The most heavily loaded gear shaft of a small servo needs a bearing at its lower end, in an aluminium deck.

1. Seat: a 3.0 mm reamed hole through 2.1 mm of deck. Nothing may project below, where a circuit board lies. Heights count from the deck's upper face.
2. Shaft: hardened steel journal, 2.188 mm, ending at -0.3 mm with a 0.3 mm chamfer.
3. An idler gear on that journal rests its plain end, 3.05 mm across, at +1.3 mm.
4. A neighbouring wheel, 8.5 mm across, turns between +0.3 and +1.1 mm, its axis 6.2 mm away.
5. Load: up to 175 N radial at stall; shaft up to 265 rpm, idler up to 2,430 rpm.
6. Greased, not serviced; 3,000 a year.

The journal barely reaches the deck, so the bearing has to come up to meet it. The bush gets a tall head, 1.3 mm high, and the shaft runs inside that head, right under the idler it supports. The head's top is also the idler's thrust face.

The neighbouring wheel limits the head: 6.2 - 4.25 = 1.95 mm of radius. At 3.6 mm across it clears the wheel by 0.15 mm and keeps a 0.7 mm wall round the 2.2 mm bore.

Full contact is 1.15 mm long between the chamfer and the bore's lead-in, so stall gives 175 / (2.2 x 1.15) = 69 MPa. Phosphor bronze takes that at near standstill. It is turned, with shank and bore cut in one chucking to keep them concentric.

The 2 mm shank is 0.025 mm tight in the deck and ends 0.1 mm above its underside. That press closes the bore in the shank by about 0.014 mm, and some of it reaches the foot of the head, where the journal has only 2.2 - 2.188 = 0.012 mm of play. So the bush is pressed in on a mandrel that sizes the bore to 2.2 mm.

The part in build123d (millimetres):

```python
"""Lower main bush. Its origin is at the lower end of the shank, 2 mm below the deck's upper face."""

from collections import namedtuple
from math import cos, radians, sin
from build123d import *

def polar(radius, angle, about=(0, 0)):
    return (about[0] + radius * cos(radians(angle)), about[1] + radius * sin(radians(angle)))


OUTPUT_AT = (-6, 0)
SMALL_LEAD_IN = 0.15
Mesh = namedtuple("Mesh", "module pinion wheel centres pinion_tip_d face backlash")
MESHES = (
    Mesh(0.3, 8, 28, 5.3, 3.2, 0.8, 0.04),
    Mesh(0.3, 9, 33, 6.2, 3.5, 1, 0.04),
    Mesh(0.3, 12, 30, 6.2, 4.4, 0.9, 0.04),
    Mesh(0.3, 9, 33, 6.2, 3.5, 2.1, 0.03),
    Mesh(0.4, 9, 31, 7.9, 4.7, 4, 0.025),  # at stall 2290 MPa on the flanks, at rated torque 1150
)
FACES = [mesh.face for mesh in MESHES]
WHEEL_GAP = 0.3
HUB_H = 0.1
MAIN_BORE_D = 2.2
BUSH_FLANGE_H = 0.2
BUSH_TIGHT = 0.025
MESH_ANGLES = (-12.5, 38.5, -31)
MAIN_AT = polar(MESHES[4].centres, MESH_ANGLES[0], OUTPUT_AT)  # gears 2 and 4
RECESS_Z = 15.7
WHEEL_Z = [RECESS_Z + BUSH_FLANGE_H + HUB_H + sum(FACES[:k]) + k * WHEEL_GAP for k in range(5)]
GEAR_Z = [z - HUB_H for z in WHEEL_Z[:4]]
Bush = namedtuple("Bush", "at mouth into bore seat_d length flange_d flange_h")
LOWER_MAIN_BUSH = Bush(MAIN_AT, RECESS_Z, -1, MAIN_BORE_D, 3, 2, 3.6, GEAR_Z[1] - RECESS_Z)  # its tall head carries the journal close under gear 2


def turned(profile):
    """The half section through points (diameter, height), ready to revolve about Z."""
    with BuildSketch(Plane.XZ) as section:
        Polygon(*[(d / 2, z) for d, z in profile], align=None)
    return section.sketch


def bored(profile, bore):
    """The half section of a ring whose bore has a lead-in at its top."""
    length = profile[-1][1]
    return turned([(bore, 0), *profile, (bore + 2 * SMALL_LEAD_IN, length), (bore, length - SMALL_LEAD_IN)])


def bush_blank(bush):
    """From the end of the shank up to the flange."""
    d, top = bush.seat_d + BUSH_TIGHT, bush.length + bush.flange_h
    return [(d - SMALL_LEAD_IN, 0), (d, SMALL_LEAD_IN), (d, bush.length), (bush.flange_d, bush.length), (bush.flange_d, top)]


bush = LOWER_MAIN_BUSH

with BuildPart() as sleeve:
    revolve(bored(bush_blank(bush), bush.bore), Axis.Z)

result = sleeve.part
```
